- Needed: 300 a year, for an indoor bench machine.
- Job: closes the motor end of a moving arm, lets four servo cables in, and holds a strap that tows a drag chain.
- Datum: y from the arm's centre line, z from its mounting face.
- Arm body: 120 mm wide; M5 threads at y ±40, z 12.
- Cover: reaches 12 mm past the body. Underside at z 66 within y ±33, falling to z 61.5 at y ±39; M4 screws at y ±24, 6 mm from its end.
- Strap: 3 mm steel, flat on the outer face. It shares the body screw at y 40 and has two M4 x 8 screws at y 55, z 27 and 45.
- Cables: four, 6 mm across, in a rubber grommet for an 18 mm hole in a 12 mm wall, centred at y 23.5, z 18.
- Load: the chain's pull on the strap, reversing with each stroke.

Grommet and cover both call for a 12 mm wall, so the plate is 12 mm thick, milled from 6061-T6 and anodised.

The two body screws differ. At y -40 the head sinks 5 mm, flush with the face. At y 40 the hole is plain, because the strap lies there and a longer screw clamps strap, plate and body together. The chain's pull therefore has a direct way into the body. Two blind M4 threads at y 55, 7.5 mm deep, stop the strap from turning about that screw.

The centres of the cable hole and the M5 hole beside it are √(16.5² + 6²) = 17.6 mm apart, which leaves 5.8 mm of metal between them. The top edge bears on the cover's crown only and keeps 0.2 mm clear of its lower rims.

The model, in FreeCAD:

```python
"""Entry plate."""

import math

import FreeCAD as App
import Part
from FreeCAD import Vector

PITCH = {3: 0.5, 4: 0.7, 5: 0.8, 6: 1, 8: 1, 12: 1}  # M8 and M12 are fine threads here
CLEARANCE = {3: 3.4, 4: 4.5, 5: 5.5, 6: 6.6}
COUNTERBORE = {3: 6.5, 4: 8, 5: 9.5, 6: 11}
END_PLATE = 12
COVER_T = 2.5
KEEL = {"run": 6, "r": 8, "play": 0.2}  # a cover's underside drops to its edge's level within this run; it is a dust guard, and no shelf
WIDE = {"half": 60, "crown": 68.5, "crown_half": 33, "cover_z": 61.5}  # X and Y
WIDE["under_crown"] = WIDE["crown"] - COVER_T
END_SCREW = {"y": 40, "z": 12}
COVER_SCREW_Y = 24
ENTRY = {"y": 23.5, "z": 18, "hole": 18}  # in the Y end plate, wide enough for four servo cables
STRAP = {"screw_y": 55, "screw_z": (27, 45)}
UP = Vector(0, 0, 1)
BACK = Vector(-1, 0, 0)


def holes(face, points, d, depth, wide=0, sink=0):
    """A pattern of holes that open toward face: d across to depth, and wide across to sink."""
    return {"face": face, "points": [Vector(*p) for p in points], "d": d, "depth": depth, "wide": wide, "sink": sink}


def plain(d, face, points, depth):
    return holes(face, points, d, depth)


def clear(size, face, points, depth, sink=0):
    return holes(face, points, CLEARANCE[size], depth, COUNTERBORE[size], sink)


def tapped(size, face, points, depth):
    return holes(face, points, size - PITCH[size], depth + 2 * PITCH[size], size, depth)


def cut_holes(part, table):
    """Cuts every pattern of a hole table into the part."""
    for h in table.values():
        inward = h["face"] * -1
        for p in h["points"]:
            if h["sink"]:
                part = part.cut(Part.makeCylinder(h["wide"] / 2, h["sink"], p, inward))
            part = part.cut(Part.makeCylinder(h["d"] / 2, h["depth"], p, inward))
    return part


def outline(corners):
    """A face in the YZ plane through corners (a, b), or (a, b, radius) where one is rounded."""
    points = [Vector(0, c[0], c[1]) for c in corners]
    bends = []
    for i, c in enumerate(corners):
        p = points[i]
        if len(c) == 3:
            to_last = (points[i - 1] - p).normalize()
            to_next = (points[(i + 1) % len(points)] - p).normalize()
            half_angle = to_last.getAngle(to_next) / 2
            reach = c[2] / math.tan(half_angle)
            middle = p + (to_last + to_next).normalize() * (c[2] / math.sin(half_angle) - c[2])
            bends.append((p + to_last * reach, middle, p + to_next * reach))
        else:
            bends.append((p, p, p))
    edges = []
    for i, (start, middle, end) in enumerate(bends):
        edges.append(Part.LineSegment(bends[i - 1][2], start).toShape())
        if len(corners[i]) == 3:
            edges.append(Part.Arc(start, middle, end).toShape())
    return Part.Face(Part.Wire(edges))


def both_sides(half):
    """A symmetric outline from its right half, which runs from the bottom to the top."""
    return half + [(-c[0], *c[1:]) for c in reversed(half)]


def pair(pitch, middle=0):
    return middle - pitch / 2, middle + pitch / 2


def grid(xs, ys, zs):
    return [(x, y, z) for y in ys for x in xs for z in zs]


def cover_seat(m):
    """The top of an end plate, which bears on the cover's crown only."""
    return [(m["crown_half"] + KEEL["run"] - KEEL["play"], m["cover_z"] - KEEL["play"], KEEL["r"]),
            (m["crown_half"] - 0.5, m["under_crown"])]


END_PLATE_OUTLINE = both_sides([(WIDE["half"], 0, 1), (WIDE["half"], WIDE["cover_z"] - KEEL["play"], 3), *cover_seat(WIDE)])
ENTRY_PLATE_HOLES = {  # x = 0 is the outer face
    "screws": clear(5, BACK, [(0, -END_SCREW["y"], END_SCREW["z"])], END_PLATE, sink=5),
    "under_strap": clear(5, BACK, [(0, END_SCREW["y"], END_SCREW["z"])], END_PLATE),
    "strap": tapped(4, BACK, grid([0], [STRAP["screw_y"]], STRAP["screw_z"]), 7.5),
    "entry": plain(ENTRY["hole"], BACK, [(0, ENTRY["y"], ENTRY["z"])], END_PLATE),
    "cover": tapped(4, UP, grid([END_PLATE / 2], pair(2 * COVER_SCREW_Y), [WIDE["under_crown"]]), 9),
}

part = outline(END_PLATE_OUTLINE).extrude(Vector(END_PLATE, 0, 0))
result = cut_holes(part, ENTRY_PLATE_HOLES)
Part.show(result)
```
